- Role: the tubular body of a camera or lamp on a tilting head, out in the rain.
- Datum: the middle of its axis.
- Both ends are closed by plugs whose faces are 170 mm apart. Each plug goes 15 mm in: 85.8 mm across for the first 7.5, then 84.9. A 2 mm O-ring lies 11.2 mm in, in a groove 81.9 across. Three M3 threads, 120 degrees apart and one of them on top, sit 5 mm in from each face.
- An aluminium hub, 36 mm across, enters square to the axis at mid-length and ends 32 mm from it. It carries the whole barrel, and the joint must be tight.
- The head's flat side passes 51 mm from the axis.
- Inside goes a camera 46 mm square. The hub's clutch slips at 9 N m.
- Same part for left and right; 200 a year.

Sealing decides this part. I weld the hub in, for a strong and tight joint. That pulls a thin tube out of round, so the O-ring seats are bored only afterwards. I turn the barrel from 6061, 90 mm outside and 84 inside; that clears the head by 6 mm and the 3 mm wall leaves stock for boring.

Each seat is 85 mm. The ring's gap is then (85 − 81.9) / 2 = 1.55 mm, which squeezes the 2 mm cord by 22%.

On its way in, the ring has to pass the three screw holes, whose edges would cut it. So the first 8 mm are relieved to 86 mm, just over the ring's free 85.9, and a 30 degree ramp leads down to the seat. The wall there is still 2 mm.

The screw holes are 3.4 mm, and the hub's is 36.1. Both ends are alike, so one part serves both sides.

The part in CadQuery (millimetres):

```python
"""Barrel. Along z; x is up, and the hub enters at +y."""

from math import radians, tan
import cadquery as cq

SIDES = (1, -1)  # the barrel's two ends, at +z and -z
CLEAR = {3: 3.4, 4: 4.5, 5: 5.5, 6: 6.6, 8: 9, 10: 11}  # ISO 273 clearance holes
LEAD_IN = 0.5
BARREL_D = 90
BARREL_BORE = 84
BARREL_HALF = 85
BARREL_SEAT, BARREL_RELIEF = (85, 16), (86, 8)  # bored after welding; the relief carries the O-ring clear of the screw holes
BARREL_SCREW_X = 80

BARREL_SCREWS = (0, 120, 240)

(seat, seat_l), (relief, relief_l), ramp = BARREL_SEAT, BARREL_RELIEF, LEAD_IN / tan(radians(30))
end = [(BARREL_BORE, seat_l), (seat, seat_l), (seat, relief_l + ramp), (relief, relief_l), (relief, ramp), (relief + 2 * LEAD_IN, 0), (BARREL_D, 0)]  # diameter, depth
profile = [(d / 2, s * (BARREL_HALF - depth)) for s in SIDES for d, depth in end[::s]]

barrel = cq.Workplane("XZ").polyline(profile).close().revolve(360, (0, 0, 0), (0, 1, 0))
barrel = barrel.cut(cq.Workplane("XZ").circle(36.1 / 2).extrude(-BARREL_D))

screw_holes = (
    cq.Workplane("YZ")
    .pushPoints([(0, s * BARREL_SCREW_X) for s in SIDES])
    .circle(CLEAR[3] / 2)
    .extrude(BARREL_D)
)
for angle in BARREL_SCREWS:
    barrel = barrel.cut(screw_holes.rotate((0, 0, 0), (0, 0, 1), angle))

result = barrel
```
